On the 1 mm shaft of a tiny motor, knurled to 1.01 mm, this pinion drives the first wheel of a servo's gear train, a nylon one with 36 teeth of module 0.3 and 20 degrees, at 6.5 mm centres and a ratio of 4.5:1. Taking the pinion's lower face as zero, the motor's nose ends 0.15 mm below, the wheel's face lies from 0.4 to 1.3 mm, the shaft ends at 1.25 mm, and a fixed hood leaves a space 3.9 mm across up to 1.4 mm. It turns at up to 15,000 rpm, carries 1.5 mN m at stall, must go on without slipping later, and 200,000 are needed a year; the wheel's tooth shift can follow the pinion's.

The ratio gives eight teeth. At 20 degrees so few would be undercut, so the profile is shifted out by 0.55 module. The tips are then 3.27 mm across, which clears the 3.9 mm space.

Brass holds a press fit on the knurl, and 0.49 mm of it is left between the bore and the tooth roots. The blank is turned, drilled and reamed from rod, then hobbed on its bore, so that the teeth run true to the shaft at 15,000 rpm. The knurl is only 0.01 mm larger than the bore, and a drill alone can cut oversize by more than that; the reamer must keep the bore between 1 and 1.006 mm, so that the knurl still grips. The teeth run straight through from face to face, which leaves the hob free to pass.

The pinion is 1.25 mm long and ends flush with the shaft, so it meets the wheel over 0.85 mm. The 1 mm bore has a 0.1 mm lead-in at the motor's side, where the shaft enters.

CAD program (CadQuery, mm):

```python
"""Motor pinion."""

from math import acos, cos, degrees, radians, sin, tan
import cadquery as cq

# teeth, module, pressure angle, shift, addendum, dedendum, backlash
MOTOR_PINION = (8, 0.3, 20, 0.55, 0.9, 1.25, 0)
PINION_ROOT_ROUND, WHEEL_ROOT_ROUND = 0.2, 0.45
PINION_L, PINION_BORE, PINION_LEAD_IN = 1.25, 1, 0.1


def polar(r, angle):
    return r * cos(radians(angle)), r * sin(radians(angle))


def gear_outline(gear, mate):
    """Involute teeth with round roots. Toward its mate, at that angle, a pinion has a tooth and a wheel a gap."""
    teeth, module, pressure_angle, shift, addendum, dedendum, backlash = gear
    pitch_r, alpha, step = module * teeth / 2, radians(pressure_angle), 360 / teeth
    base_r = pitch_r * cos(alpha)
    tip_r = pitch_r + module * (addendum + shift)
    root_r = pitch_r - module * (dedendum - shift)
    root_round, first = (WHEEL_ROOT_ROUND, mate + step / 2) if shift < 0 else (PINION_ROOT_ROUND, mate)
    foot_r = root_r + root_round * module
    start_r = max(base_r, foot_r)
    thinned = (2 * shift * tan(alpha) - backlash) / teeth

    def half_tooth(r):
        roll = acos(min(base_r / r, 1))
        return step / 4 + degrees(thinned + tan(alpha) - alpha - tan(roll) + roll)

    mid_r, foot = (start_r + tip_r) / 2, half_tooth(start_r)
    outline = cq.Workplane("XY").moveTo(*polar(foot_r, first - foot))
    for k in range(teeth):
        mid = first + k * step
        if start_r > foot_r:
            outline = outline.lineTo(*polar(start_r, mid - foot))
        outline = (
            outline
            .threePointArc(polar(mid_r, mid - half_tooth(mid_r)), polar(tip_r, mid - half_tooth(tip_r)))
            .threePointArc(polar(tip_r, mid), polar(tip_r, mid + half_tooth(tip_r)))
            .threePointArc(polar(mid_r, mid + half_tooth(mid_r)), polar(start_r, mid + foot))
        )
        if start_r > foot_r:
            outline = outline.lineTo(*polar(foot_r, mid + foot))
        outline = outline.threePointArc(polar(root_r, mid + step / 2), polar(foot_r, mid + step - foot))
    return outline.close()


bore_r = PINION_BORE / 2
bore = (
    cq.Workplane("XZ")
    .polyline([
        (0, 0),
        (bore_r + PINION_LEAD_IN, 0),
        (bore_r, PINION_LEAD_IN),
        (bore_r, PINION_L),
        (0, PINION_L),
    ])
    .close()
    .revolve(360, (0, 0, 0), (0, 1, 0))
)

result = gear_outline(MOTOR_PINION, 0).extrude(PINION_L).cut(bore)
```
